- Closes the front of a small robot's head and carries its camera.
- Datum: the head's tilt axis, at its middle; y backward, z up.
- Head shell: an opening 42.6 mm wide, from z = 19.7 to 77.3, with its front at y = -11.5. Tapping screws of 2.2 mm enter from both sides at y = 0, z = 23. One more goes from the front into a boss on the shell at z = 71.5, whose face is at y = -5.5.
- Camera board: 32 mm square, its front at y = 3, with 2.3 mm holes on a 28 mm square round the lens axis at z = 50.5. The lens is 12 mm across and reaches y = -30. Its holder, 16 mm square, ends at y = -4.
- The camera's 3 mm lead needs a clip below the board, with a 2.2 mm tapping screw from behind at x = 5.5, z = 25.
- Board and lens weigh 15 g; falls reach about 10 g. A robot that falls stiffly on its front lands on its toes and the lens. The head's tilt servo stalls at 2.3 N m.
- 6 a year.

The camera's own weight asks for little strength: 15 g at 10 g is only 1.5 N. Its place relative to the shell matters more. One piece therefore holds the board and fits the opening. PA12 from powder takes the bosses behind and the dished front in one go, without support.

The plate is 42 x 57 x 6 mm, with 0.3 mm of play all round. Four bosses, 5.5 mm across and 8.5 mm long, bring the board to y = 3. The lens passes through a 12.6 mm hole.

A hood guards the lens in a fall on the front. A bare lens would stand 18.5 mm ahead of the face and strike the ground first. The tilt servo's 2.3 N m at 50.5 mm would let about 45 N through lens and board before the head gives way, 30 times the camera's own load. The hood is 17.6 mm across, with a 2.5 mm wall, and ends at y = -31.5, 1.5 mm ahead of the lens, so that its rim lands instead and the plate takes the 45 N to the shell. Between the upper screw and the side screws, 48.5 mm apart, that bends the plate with 540 N mm: at most 13 MPa where it is 3 mm thick beside the hole, and PA12 bears about 45 MPa. The hood's mouth flares at 45 degrees, which leaves the lens a free view of 100 degrees. The hood also covers the lens's barrel, so the lens is focused before the board goes in.

A chin bar, 9 mm high and 10 mm deep, runs across the bottom behind the plate. It gives the side screws 9 mm of depth and the lead's clip 7 mm, where the bare plate would be too thin.

The front is dished 3 mm toward the lens, the upper screw's head is sunk, and a 1.2 mm slot runs down each side.

The part in CadQuery (millimetres):

```python
"""Head face. The dished face, which carries the camera on four bosses and guards its lens with a hood; it lies as in the head."""

import cadquery as cq

BOTH = (1, -1)
PILOT_HOLE = {2.2: 1.8, 2.9: 2.4}  # for screws that cut their thread in plastic
GAP = 0.3  # round the lens
PRINTED_CLEAR = {2: 2.4, 3: 3.4}
LEAD_CLIP_REACH = 5.5  # from the screw to the lead
HEAD_R = 11.5
FACE_W, FACE_Z, FACE_T, FUNNEL = 42, (20, 77), 6, 3
FACE_SLOT, FACE_SLOT_Z = 1.2, (29, 72)  # a gap along each side of the face
LENS_Z = 50.5
LENS_D = 12
LENS_TIP = -30
LENS_HOOD = (2.5, 1.5)  # its wall, and how far it ends ahead of the lens, so that it lands first in a fall
CAMERA_HOLES = 28
CAMERA_Y = 3
FACE_TOP_SCREW, FACE_SIDE_SCREW = 71.5, (0, 23)
CHIN = (9, 10)
CAMERA_BOSS_D = 5.5
CHIN_CLIP = (LEAD_CLIP_REACH, FACE_T - HEAD_R + CHIN[1], FACE_Z[0] + 5)
SCREW_SPOTFACE = 4.8


def middle(span):
    return (span[0] + span[1]) / 2


def length(span):
    return span[1] - span[0]


def upright(y):
    """A workplane across the head at y, which looks forward (-y)."""
    return cq.Workplane("XZ", origin=(0, y, 0))


front, back = -HEAD_R, FACE_T - HEAD_R
mouth = LENS_TIP - LENS_HOOD[1]  # the hood's front end
corners = [(s * CAMERA_HOLES / 2, LENS_Z + k * CAMERA_HOLES / 2) for s in BOTH for k in BOTH]

slots = (
    upright(front)
    .pushPoints([(s * (FACE_W - FACE_SLOT) / 2, middle(FACE_SLOT_Z)) for s in BOTH])
    .rect(FACE_SLOT, length(FACE_SLOT_Z))
    .extrude(-FACE_T)
)
funnel = (
    upright(front)
    .center(0, middle(FACE_Z))
    .rect(FACE_W - 2 * FACE_SLOT - 2, length(FACE_Z) - 2)
    .workplane(offset=-FUNNEL)
    .center(0, LENS_Z - middle(FACE_Z))
    .rect(LENS_D + 2, LENS_D + 2)
    .loft()
)
hood = upright(mouth).center(0, LENS_Z).circle(LENS_D / 2 + GAP + LENS_HOOD[0]).extrude(mouth - back)
bosses = upright(back).pushPoints(corners).circle(CAMERA_BOSS_D / 2).extrude(back - CAMERA_Y)
chin = upright(back).center(0, FACE_Z[0] + CHIN[0] / 2).rect(FACE_W, CHIN[0]).extrude(-CHIN[1])

face = (
    upright(front)
    .center(0, middle(FACE_Z))
    .rect(FACE_W, length(FACE_Z))
    .extrude(-FACE_T)
    .cut(slots)
    .cut(funnel)
    .union(hood)
    .union(bosses)
    .union(chin)
)

# pilot holes for the camera, the sides and the lead clip
face = face.cut(upright(CAMERA_Y).pushPoints(corners).circle(PILOT_HOLE[2.2] / 2).extrude(7))
for s in BOTH:
    face = face.cut(
        cq.Workplane("YZ", origin=(s * FACE_W / 2, 0, 0))
        .center(*FACE_SIDE_SCREW)
        .circle(PILOT_HOLE[2.2] / 2)
        .extrude(-s * 9)
    )
face = face.cut(
    upright(CHIN_CLIP[1]).center(CHIN_CLIP[0], CHIN_CLIP[2]).circle(PILOT_HOLE[2.2] / 2).extrude(7)
)

face = (
    face.copyWorkplane(upright(mouth))
    .pushPoints([(0, LENS_Z)])  # the mouth flares, clear of the lens's view
    .cskHole(LENS_D + 2 * GAP, LENS_D + 2 * (GAP + LENS_HOOD[1]), 90)
    .copyWorkplane(upright(front))
    .pushPoints([(0, FACE_TOP_SCREW)])
    .cboreHole(PRINTED_CLEAR[2], SCREW_SPOTFACE, FUNNEL)
)

result = face
```
